This part closes a robotic lawn mower's electronics tub against sun and water jets, and carries its floating shell and controls; 2,000 a year. From the lawn under the rear axle's middle (x right, y forward, z up), the tub's rim is 352 mm wide, from y −141 to 498, with 3 mm foam and sixteen 7 mm stop pegs reaching z 180, at x/y ±55/−128, ±128 and ±152/−124, ±164/44, 110 and 330, ±158/462 and ±55/486; tyres start at x ±182. It bears three M6 buffers with 21 mm hexagons at (±96, −30, 253.6) and (0, 274, 254.4), the rear two on 0.8 mm ring terminals; a 16 mm stop switch under a 36 mm-bore button at (0, 103), kept in by a disc on three 4.2 mm screws at radius 33; an M12 vent at (−80, 148); a 200 mm wide screen housing leaning 20°, with two M4 rain pins and a 12 mm power button to its right; and a board and radio hung at z 240, and it stops the shell's 240 × 264 mm opening, centred at y 52, after 4 mm, or 15 rearward, at 255 N.

Sun, water and this many fittings ask for one moulding, so I use ASA with 4 mm walls and 1.5° draft. The roof is flat at z 252 where the rear buffers and the stop unit stand, and falls toward the sides and the nose to shed water; the front buffer stands on a raised cone.

Sixteen bosses, 10.2 mm across, land on the tub's pegs. The foam is then always squeezed from 3 to 2 mm, whatever the screw torque. Hexagonal jaws keep the buffers from turning while their nuts are tightened. A tube 35.6 mm across guides the button, with ribs under the roof 18 mm to either side of its axis.

Four posts, about 16 mm across, stand in the corners of the shell's opening at x ±108, y −68 and 161. That leaves 4 mm sideways and forward, and 15 mm to the rear.

The holes in the leaning face lie across the mould's draw, so they are drilled in a jig instead of needing slides. The sprue enters at the front buffer's hole, which is drilled out.

The model, in FreeCAD:

```python
"""Cover."""

import math
import FreeCAD as App
import Part
from FreeCAD import Vector

SIDES = (-1, 1)
PILOT_42 = 3.3
CLEAR_42 = 4.6
PILOT_29 = 2.3
BOSS_29 = 6.2
BOSS_DRAFT, BORE_DRAFT = 0.6, 0.55
GLAND_W = 1.85
GLAND_H = 1.2
WHEEL_R = 140
AXLE_Z = WHEEL_R
SHELL_WALL = 3
DECK_Y = -10
DECK_Z = 281
DECK_R = 2150
NOSE_SLOPE = 27
DECK_WINDOWS, WINDOW_CORNER = [(52, 240, 264), (305, 180, 170)], 8  # middle y, width, length; corner radius
POSTS = [(-96, -30), (96, -30), (0, 274)]
SEAT_Z = 289
MOUNT_D = 20
MOUNT_H = 30
MOUNT_PLATE = 2
MOUNT_HEX = 21
MOUNT_WASHER_T = 1.6
JAW_T, JAW_PLAY = 2.4, 0.2  # the walls that hold a buffer's hexagons
TERMINAL_M6 = (6.5, 11, 0.8, 11, 3.9, 5)
FLOAT, BUMP = 4, 15  # travel of the shell sideways and forward, and to the rear
STOP_Y = 103
GUIDE_R = 17.8
GUIDE_TOP = 294.5
GUIDE_WALL = 3
SWITCH_D = 16
COLLAR_SCREW_R = 33
COLLAR_SCREW_ANGLES = (0, 120, 240)
WALL, DRAFT = 4, 1.5
COVER_FOOT = 180
COVER_Z = 264
BRIM_HALF, BRIM_REAR, BRIM_FRONT, BRIM_CORNER = 176, -141, 498, 52
HAUNCH_R, HAUNCH_FRONT = 143, -52
BLOCK_HALF, BLOCK_LEAN, BLOCK_Z, BLOCK_FRONT = 123, 20, 269, -54
EAVE_Z, FRONT_EAVE_Z, ROOF_Z, ROOF_Y, ROOF_FALL = 196, 189, 252, 210, 11  # 6 mm under the bumped shell's nose
COVER_SCREWS = [(s * x, y) for x, y in ((55, -128), (152, -124), (164, 44), (164, 110), (164, 330), (158, 462), (55, 486)) for s in SIDES]  # clear of the blade's shield, under the tub
GASKET_BOSS = 10.2
ROOF_RIBS = [(STOP_Y - 18, 238), (STOP_Y + 18, 238), (176, 238), (310, 219)]  # y, lower edge
BRACKET_SCREW = (128, -124)
FACE = App.Placement(Vector(0, BRIM_REAR, COVER_FOOT), App.Rotation(Vector(1, 0, 0), 90 - BLOCK_LEAN))
CONSOLE_SCREWS = [(s * x, v) for x, v in ((74, 14), (84, 70)) for s in SIDES]
RIBBON_V = 62
RIBBON_D = 20
RAIN_PINS = [(111, 66), (111, 49)]
POWER_BUTTON = (108, 81)
BOARD_MARGIN = 5
TOP_BOARD_Z = 240
TOP_BOARD = (164, 76)
TOP_AT = (0, 10)
VENT_AT = (-80, 148)
RADIO_AT = (62, 148)
RADIO_SCREW_X = 37


def both_sides(half):
    """The corners of a whole outline, anticlockwise, from those of its right half."""
    return [*half, *[(-x, y, r) for x, y, r in reversed(half)]]


def outline(corners, inset=0, z=0):
    """A wire at height z inside anticlockwise corners (x, y, radius), drawn in all round by inset."""
    points, ends = [Vector(c[0], c[1], z) for c in corners], []
    for k, corner in enumerate(corners):
        come, go = (points[k] - points[k - 1]).normalize(), (points[(k + 1) % len(points)] - points[k]).normalize()
        turn = math.atan2(come.cross(go).z, come.dot(go))
        left = Vector(-come.y - go.y, come.x + go.x, 0).normalize()
        tip = points[k] + left * (inset / math.cos(turn / 2))
        radius = max(corner[2] - math.copysign(1, turn) * inset, 0.5) if len(corner) > 2 and corner[2] else 0
        reach = radius * abs(math.tan(turn / 2))
        ends.append((tip - come * reach, tip + left * math.copysign(radius / math.cos(turn / 2) - radius, turn), tip + go * reach, radius))
    edges = []
    for k, (start, middle, end, radius) in enumerate(ends):
        edges.append(Part.LineSegment(ends[k - 1][2], start).toShape())
        if radius:
            edges.append(Part.Arc(start, middle, end).toShape())
    return Part.Wire(edges)


def drafted(corners, z0, z1, draft, inset=0):
    """A solid on an outline at z0 that narrows by the draft on its way up or down to z1."""
    narrowed = inset + abs(z1 - z0) * math.tan(math.radians(draft))
    return Part.makeLoft([outline(corners, inset, z0), outline(corners, narrowed, z1)], True, True)


def turned(profile):
    """A solid of revolution about z from its corners (r, z)."""
    points = [Vector(r, 0, z) for r, z in profile]
    return Part.Face(Part.makePolygon(points + points[:1])).revolve(Vector(0, 0, 0), Vector(0, 0, 1), 360)


def peg(d, z0, z1, draft=BOSS_DRAFT, at=(0, 0)):
    """A boss or core pin, d across at z0, that narrows by the draft toward z1."""
    height, base, axis = abs(z1 - z0), Vector(at[0], at[1], z0), Vector(0, 0, math.copysign(1, z1 - z0))
    if not draft:
        return Part.makeCylinder(d / 2, height, base, axis)
    tip = d / 2 - height * math.tan(math.radians(draft))
    return Part.makeCone(d / 2, tip, height, base, axis)


def boss(d, tip, root, at=(0, 0)):
    """A boss, d across at its tip, that widens toward its root."""
    return peg(d, tip, root, -BOSS_DRAFT, at)


def rib(start, end, thick, root, tip):
    """A drafted rib between two places, so thick at its root."""
    start, end = Vector(start[0], start[1], 0), Vector(end[0], end[1], 0)
    side = (end - start).normalize().cross(Vector(0, 0, thick / 2))
    return drafted([(p.x, p.y) for p in (start + side, end + side, end - side, start - side)], root, tip, BORE_DRAFT)


def oblong(width, length, radius, at=(0, 0)):
    return [(at[0] + sx * width / 2, at[1] + sy * length / 2, radius) for sx, sy in ((1, -1), (1, 1), (-1, 1), (-1, -1))]


def polar(radius, angle, at=(0, 0)):
    return at[0] + radius * math.cos(math.radians(angle)), at[1] + radius * math.sin(math.radians(angle))


def facet(point, heading, slope, inset=0):
    """A plane through a point that falls by the slope toward the heading (degrees from +x)."""
    normal = Vector(*polar(math.sin(math.radians(slope)), heading), math.cos(math.radians(slope)))
    return App.Placement(Vector(*point) - normal * inset, App.Rotation(Vector(0, 0, 1), normal))


def below(solid, *planes):
    """What is left of a solid under all of these planes."""
    for plane in planes:
        half_space = Part.makeBox(2000, 2000, 1000, Vector(-1000, -1000, 0))
        solid = solid.cut(half_space.transformed(plane.toMatrix()))
    return solid


def seam(solid, plane):
    """The straight edges that lie in this plane."""
    to_local = plane.inverse()
    return [e for e in solid.Edges if all(abs(to_local.multVec(v.Point).z) < 1e-3 for v in e.Vertexes)]


def board_holes(size, at=(0, 0)):
    """At the corners, and halfway along a long board."""
    return [(at[0] + k * (size[0] / 2 - BOARD_MARGIN), at[1] + s * (size[1] / 2 - BOARD_MARGIN)) for k in ((-1, 0, 1) if size[0] > 120 else SIDES) for s in SIDES]


def deck_z(y):
    return DECK_Z - DECK_R + math.sqrt(DECK_R**2 - (y - DECK_Y) ** 2)


def jaws(at, root, tip):
    """Four sides of a hexagon that keep a buffer's plate from turning; the terminal leaves by the open front."""
    inner, outer = ((MOUNT_HEX / 2 + JAW_PLAY + t) / math.cos(math.radians(30)) for t in (0, JAW_T))
    corners = [(150, 0), (210, 1), (270, 1), (330, 1), (30, 0)]
    plan = [(*polar(outer, a, at), r) for a, r in corners] + [(*polar(inner, a, at), r) for a, r in reversed(corners)]
    return drafted(plan, root, tip, BORE_DRAFT)


MOUNT_TOP, TERMINAL_T = SEAT_Z - SHELL_WALL, TERMINAL_M6[2]
MOUNT_Z = [MOUNT_TOP - MOUNT_WASHER_T - MOUNT_H - t for t in (TERMINAL_T, TERMINAL_T, 0)]  # the rear mounts stand between two ring terminals
BRIM_PLAN = both_sides([(BRIM_HALF, BRIM_REAR, 5), (BRIM_HALF, BRIM_FRONT, BRIM_CORNER)])
BRACKET_SCREWS = [(s * BRACKET_SCREW[0], BRACKET_SCREW[1]) for s in SIDES]


def limit_posts():
    """They stand in the corners of the deck's rear window, whose edge meets them at the end of the shell's travel."""
    y, width, length = DECK_WINDOWS[0]
    x, reach = width / 2 - WINDOW_CORNER - FLOAT, length / 2 - WINDOW_CORNER
    return [(s * x, at) for at in (y - reach + FLOAT, y + reach - BUMP) for s in SIDES]


def cover_skin(inset):
    """A hipped roof between two haunches that follow the tyres, and a leaning face for the console."""
    foot, top = COVER_FOOT - 1 - inset, COVER_Z - inset
    walls = drafted(BRIM_PLAN, foot, top, DRAFT, inset + (foot - COVER_FOOT) * math.tan(math.radians(DRAFT)))

    haunch = Part.makeCylinder(HAUNCH_R - inset, 400, Vector(-200, 0, AXLE_Z), Vector(1, 0, 0)).common(walls)
    haunch = below(haunch, facet((0, HAUNCH_FRONT, COVER_Z), 90, 70, inset))
    for s in SIDES:
        haunch = below(haunch, facet((s * 150, 0, COVER_Z), 90 - s * 90, 35, inset))

    hips = [facet((s * BRIM_HALF, 0, EAVE_Z), 90 - s * 90, 53, inset) for s in SIDES]
    hips += [facet((s * 165, 480, FRONT_EAVE_Z), 90 - s * 24, NOSE_SLOPE, inset) for s in SIDES]
    hips += [facet((0, ROOF_Y, ROOF_Z), 90, ROOF_FALL, inset), facet((0, BRIM_FRONT, FRONT_EAVE_Z), 90, 30, inset), facet((0, -66, COVER_Z), 270, 70, inset)]
    roof = below(walls, *hips, App.Placement(Vector(0, 0, ROOF_Z - inset), App.Rotation()))

    face = FACE * App.Placement(Vector(0, 0, -inset), App.Rotation())
    block = drafted(oblong(2 * BLOCK_HALF + 3, 110, 0, (0, BLOCK_FRONT - 55)), foot, BLOCK_Z - inset, 1, inset)
    block = below(block, face)
    block = block.makeFillet(4.6 - inset, [e for e in seam(block, face) if e.CenterOfMass.z > foot + 1])

    posts = [peg(40 - 2 * inset, MOUNT_Z[2] - inset, 225, -10, POSTS[2])]
    posts += [boss(2 * (WINDOW_CORNER - inset) - 0.3, round(deck_z(y)) + 3 - inset, 240, (x, y)) for x, y in limit_posts()]
    return roof.multiFuse([haunch, block, *posts]).removeSplitter()


FACE_HOLES = [(*at, 4.5) for at in CONSOLE_SCREWS + RAIN_PINS] + [(*POWER_BUTTON, 12.2), (0, RIBBON_V, RIBBON_D)]  # x, v, drill
COLLAR_SCREWS = [polar(COLLAR_SCREW_R, a, (0, STOP_Y)) for a in COLLAR_SCREW_ANGLES]
COVER_SEALS = [*[(4, at, ROOF_Z) for at in COLLAR_SCREWS], *[(6, at, z) for at, z in zip(POSTS, MOUNT_Z)]]  # screw, place, height of the face that presses
CEILING = ROOF_Z - WALL
RADIO_SCREWS = [(RADIO_AT[0] + s * RADIO_SCREW_X, RADIO_AT[1]) for s in SIDES]
CEILING_SCREWS = board_holes(TOP_BOARD, TOP_AT) + RADIO_SCREWS


def guide_r(z):
    """The outside of the stop button's guide."""
    return GUIDE_R - (z - ROOF_Z) * math.tan(math.radians(BORE_DRAFT))


def make_cover():
    bosses = [boss(GASKET_BOSS, COVER_FOOT, 240, at) for at in COVER_SCREWS + BRACKET_SCREWS]
    bosses += [rib((-150, y), (150, y), 2.4, ROOF_Z, edge) for y, edge in ROOF_RIBS]
    bosses += [boss(BOSS_29, TOP_BOARD_Z, ROOF_Z, at) for at in CEILING_SCREWS]
    bosses = bosses[0].multiFuse(bosses[1:]).common(cover_skin(WALL / 2))

    pilot_skin = cover_skin(WALL - 0.8)
    pilots = [peg(PILOT_42, COVER_FOOT, 240, BORE_DRAFT, at).common(pilot_skin) for at in COVER_SCREWS + BRACKET_SCREWS]

    cover = cover_skin(0).cut(cover_skin(WALL))
    cover = cover.cut(Part.makeBox(2000, 2000, COVER_FOOT, Vector(-1000, -1000, 0)))
    bore, mouth = GUIDE_R - GUIDE_WALL, 2 * GUIDE_R - GUIDE_WALL - guide_r(GUIDE_TOP)
    guide = [(bore, ROOF_Z), (GUIDE_R, ROOF_Z), (guide_r(GUIDE_TOP - 0.6), GUIDE_TOP - 0.6), (guide_r(GUIDE_TOP) - 0.6, GUIDE_TOP), (mouth, GUIDE_TOP)]
    parts = [*bosses.Solids, turned(guide).translated(Vector(0, STOP_Y, 0))]
    parts += [peg(MOUNT_D, ROOF_Z, z - TERMINAL_T, 10, at) for at, z in zip(POSTS[:2], MOUNT_Z)]
    parts += [jaws(at, root, z + MOUNT_PLATE) for at, root, z in zip(POSTS, (ROOF_Z, ROOF_Z, MOUNT_Z[2]), MOUNT_Z)]
    cover = cover.multiFuse(parts).removeSplitter()

    holes = pilots + [peg(PILOT_29, TOP_BOARD_Z, CEILING + 0.8, BORE_DRAFT, at) for at in CEILING_SCREWS]
    holes += [peg(d, CEILING - 1, ROOF_Z + 3, 0, at) for at, d in [*((at, 6.6) for at in POSTS), *((at, CLEAR_42) for at in COLLAR_SCREWS), (VENT_AT, 12.2),
                                                                   ((0, STOP_Y), SWITCH_D + 0.2)]]
    holes += [peg(d + 2 * GLAND_W, z - GLAND_H, z, 0, at) for d, at, z in COVER_SEALS]
    holes += [peg(d, 1, -WALL - 0.5, 0, (x, v)).transformed(FACE.toMatrix()) for x, v, d in FACE_HOLES]
    return cover.cut(holes).removeSplitter()


result = make_cover()
Part.show(result)
```
